- Carries the power connector on top of a servo motor and houses its leads. 8,000 a year; IP67 in coolant.
- Datum: connector axis and the frame's flat top; x backwards.
- Flat free for it: x −38 to 26, y ±26. M3 threads at (±15.9, ±15.9).
- Connector: 41.3 mm square flange, holes above those threads; 31.8 mm body, with terminals 11 mm below the flange. The flange may sit at most 33 mm high.
- Inside: a lead bush 17 mm across at x 10, an earth terminal 8 mm wide and 6 mm high at x −23, and four 2.4 mm leads with slack, so that the connector lifts out for soldering.
- Nitrile gaskets: 1.5 mm below, 1 mm on top.
- The connector's metal shell must be earthed to the frame through the box.
- Tools open straight, without slides.

Sealing and earthing meet at the same two joints, so each needs rubber and bare metal side by side. I die-cast the box in A380 and mask those contacts from the paint.

- **Foot:** a lip 1.2 mm wide and high stands on the frame. It earths the box and squeezes the 1.5 mm gasket by 20%.
- **Top:** four studs, 5.6 mm across and 0.8 mm high, do the same for the connector and its 1 mm gasket.
- **Shape:** 57.5 × 45 mm at the foot, to enclose bush and earth terminal, narrowing to 41.4 mm square under the connector. It is 28.3 mm high, so the terminals end 18 mm above the frame and the leads can coil beneath.
- **Screws:** posts on the side walls guide long M3 screws from connector to frame. Their holes taper from 4.8 to 3.4 mm, so they are cored in the same straight pull and nothing is drilled.

The part in FreeCAD (millimetres):

```python
"""Connector box. About the receptacle's axis; all its holes are cored."""

import math
import FreeCAD as App
import Part
from FreeCAD import Vector

DRAFT = 1
CORE_DRAFT = 2
QUARTERS = (0, 90, 180, 270)
CLEARANCE = {3: 3.4, 5: 5.5, 10: 11}
GASKET_SET = 0.8
BOX_H = 28.3
BOX_WALL, BOX_DECK, BOX_POST_D, BOX_PIN_D = 3.5, 3.5, 8, 4.8
BOX_LIP = 1.2
BOX_GASKET_SET = 1.2
BOX_STUD_D = 5.6  # four bare studs reach through the gasket: the receptacle's shell is screwed down on metal and earthed by them
BOX_SECTIONS = ((0, -32, 25.5, 45), (12.3, -31.6, 24, 44.4), (BOX_H, -20.7, 20.7, 41.4))
POWER = dict(flange=41.3, gasket=42.8, holes=31.75, thread=34.9, bore=31, tail=31.8, panel=33, pin=3.6, pin_top=19)


def polar(radius, angle):
    return (radius * math.cos(math.radians(angle)), radius * math.sin(math.radians(angle)))


def turned(point, angle):
    c, s = polar(1, angle)
    return (point[0] * c - point[1] * s, point[0] * s + point[1] * c)


POWER_SCREWS = [turned((POWER["holes"] / 2,) * 2, a) for a in QUARTERS]


def edges_at(part, z, inside=math.inf):
    """The edges that lie level at z, within a radius."""
    found = []
    for edge in part.Edges:
        points = edge.discretize(3)
        if all(abs(p.z - z) < 0.002 for p in points) and math.hypot(points[1].x, points[1].y) < inside:
            found.append(edge)
    return found


def rounded_rectangle(center, length, width, radius):
    """A level wire about its center, with round corners."""
    x, y = length / 2 - radius, width / 2 - radius
    up = Vector(0, 0, 1)
    return Part.Wire([
        Part.makeLine(center + Vector(-x, -y - radius, 0), center + Vector(x, -y - radius, 0)),
        Part.makeCircle(radius, center + Vector(x, -y, 0), up, 270, 360),
        Part.makeLine(center + Vector(x + radius, -y, 0), center + Vector(x + radius, y, 0)),
        Part.makeCircle(radius, center + Vector(x, y, 0), up, 0, 90),
        Part.makeLine(center + Vector(x, y + radius, 0), center + Vector(-x, y + radius, 0)),
        Part.makeCircle(radius, center + Vector(-x, y, 0), up, 90, 180),
        Part.makeLine(center + Vector(-x - radius, y, 0), center + Vector(-x - radius, -y, 0)),
        Part.makeCircle(radius, center + Vector(-x, -y, 0), up, 180, 270),
    ])


def box_section(height, front, back, width, inset=0.0):
    center = Vector((front + back) / 2, 0, height)
    return rounded_rectangle(center, back - front - 2 * inset, width - 2 * inset, 3.5 - inset / 2)


def box_posts(height=0.0, grow=0.0):
    """On the side walls round the four long screws; the rear ones fill their corners."""
    posts = []
    for x, y in POWER_SCREWS:
        width = BOX_POST_D * (3 if x > 0 else 1)
        center = Vector(x + (width - BOX_POST_D) / 2, y + math.copysign(BOX_POST_D, y), height)
        posts.append(rounded_rectangle(center, width + 2 * grow, 3 * BOX_POST_D + 2 * grow, BOX_POST_D / 2 - 0.1 + grow))
    return posts


base, knee, deck = BOX_SECTIONS
under = (BOX_H - BOX_DECK, deck[1] - 1.8, *deck[2:])

room = Part.makeLoft([box_section(*s, inset=BOX_WALL) for s in (base, (knee[0] - 1, *knee[1:]), under)], True, True)
post_tops = box_posts(BOX_H, BOX_H * math.tan(math.radians(DRAFT)))
room = room.cut([Part.makeLoft([foot, top], True, True) for foot, top in zip(box_posts(), post_tops)])

box = Part.makeLoft([box_section(*s) for s in BOX_SECTIONS], True, True)
box = box.cut(room)
box = box.makeFillet(0.8, edges_at(box, under[0]))
box = box.cut(Part.Face(box_section(*base, inset=BOX_LIP)).extrude(Vector(0, 0, BOX_GASKET_SET)))

panel_r = POWER["panel"] / 2
box = box.cut(Part.makeCone(panel_r, panel_r + BOX_DECK * math.tan(math.radians(CORE_DRAFT)), BOX_DECK, Vector(0, 0, under[0])))

studs = [Part.makeCone(BOX_STUD_D / 2, BOX_STUD_D / 2 - 0.1, GASKET_SET, Vector(*p, BOX_H)) for p in POWER_SCREWS]
box = box.fuse(studs).removeSplitter()
pins = [Part.makeCone(BOX_PIN_D / 2, CLEARANCE[3] / 2, BOX_H + GASKET_SET, Vector(*p, 0)) for p in POWER_SCREWS]
box = box.cut(pins)

result = box
Part.show(result)
```
